In the middle of a centrifuge rotor's lid, a gap must be bridged between the lid and the steel drive adapter beneath, so that a spill cannot reach the central stud. This piece does it. Depths are from the floor of the lid's pocket.

- Pocket: 25.4 mm bore, 7 mm deep, open downward.
- Adapter: flat top at 14 mm depth, free for sealing from 12.8 to 25.5 mm diameter. The piece itself must not touch it, as the lid has its stop elsewhere.
- A 12 mm stud turns in the middle. It carries a washer and a retaining ring, up to 18.1 mm across, down to 2.3 mm depth.
- Service: the retaining ring must be bared by hand, without tools.
- 20,500 rpm; detergent, ethanol and steam at 121 °C.
- 600 a year.

The job is to seal at two places and still come out by hand, so I make a plug that only its O-ring holds. A press fit would need a tool and would leave a standing stress in the spinning lid.

It is turned from 7075-T6 and anodised, 25.3 mm across and 13.75 mm tall, which keeps it 0.25 mm off the adapter. Round it runs a groove with a 23 mm floor, where a 1.5 mm cord is squeezed 20% against the pocket. A waist 0.8 mm deep, 10 mm down, lies below the lid and gives fingers a hold.

The lower face has a groove 1.75 mm deep. With the 0.25 mm gap that makes 2 mm of height for a 2.5 mm O-ring, stretched 3% so that it stays in.

On top, a recess 20 mm across and 3 mm deep clears the washer and retaining ring. The stud passes through a 12.5 mm bore.

The part in FreeCAD (millimetres):

```python
"""Lid seat."""

import FreeCAD as App
import Part
from FreeCAD import Vector

BODY_H = 106
HUB_Z = 88.5
SPIGOT_D = 23
SEAT_RING = 15
GROOVE_W = 3.1
GROOVE_H = 2
STRETCH = 1.03  # the groove stretches the face ring, which keeps it in when the lid is lifted
JOINT_STEP = 1.2
JOINT_L = 2.2
SEAT_GROOVE_R = STRETCH * SEAT_RING / 2
FLANGE_T = 7.5
EDGE = 0.4
FLANGE_Z = HUB_Z + FLANGE_T
SEAT_D = SPIGOT_D + 2 * JOINT_STEP
SEAT_TOP = 4
SEAT_PLAY = 0.1
SEAT_BORE, SEAT_ROOM_D, SEAT_ROOM_H, JOINT_Z, WAIST_Z, WAIST_R, WAIST_DEPTH = 12.5, 20, 3, -4.5, -10, 2, 0.8
SEAT_GAP = 0.25  # over the adapter, which the seat must not touch
SEAT_H, SEAT_GROOVE_H = BODY_H + SEAT_TOP - FLANGE_Z - SEAT_GAP, GROOVE_H - SEAT_GAP


def ring(inner_r, outer_r, height, z):
    outer = Part.makeCylinder(outer_r, height, Vector(0, 0, z))
    return outer.cut(Part.makeCylinder(inner_r, height, Vector(0, 0, z)))


seat = Part.makeCylinder((SEAT_D - SEAT_PLAY) / 2, SEAT_H, Vector(0, 0, -SEAT_H))
seat = seat.makeChamfer(EDGE, [e for e in seat.Edges if isinstance(e.Curve, Part.Circle)])

joint = ring(SEAT_D / 2 - JOINT_STEP, SEAT_D / 2 + JOINT_STEP, JOINT_L, JOINT_Z - JOINT_L / 2)
seat = seat.cut(joint)

# fingers pull the seat out by its waist, which bares the retaining ring
waist = Part.makeTorus((SEAT_D - SEAT_PLAY) / 2 - WAIST_DEPTH + WAIST_R, WAIST_R, Vector(0, 0, WAIST_Z))
seat = seat.cut(waist)

seat = seat.cut(Part.makeCylinder(SEAT_BORE / 2, SEAT_H, Vector(0, 0, -SEAT_H)))
seat = seat.cut(Part.makeCylinder(SEAT_ROOM_D / 2, SEAT_ROOM_H, Vector(0, 0, -SEAT_ROOM_H)))

seat = seat.cut(ring(SEAT_GROOVE_R, SEAT_GROOVE_R + GROOVE_W, SEAT_GROOVE_H, -SEAT_H))

result = seat.removeSplitter()
Part.show(result)
```
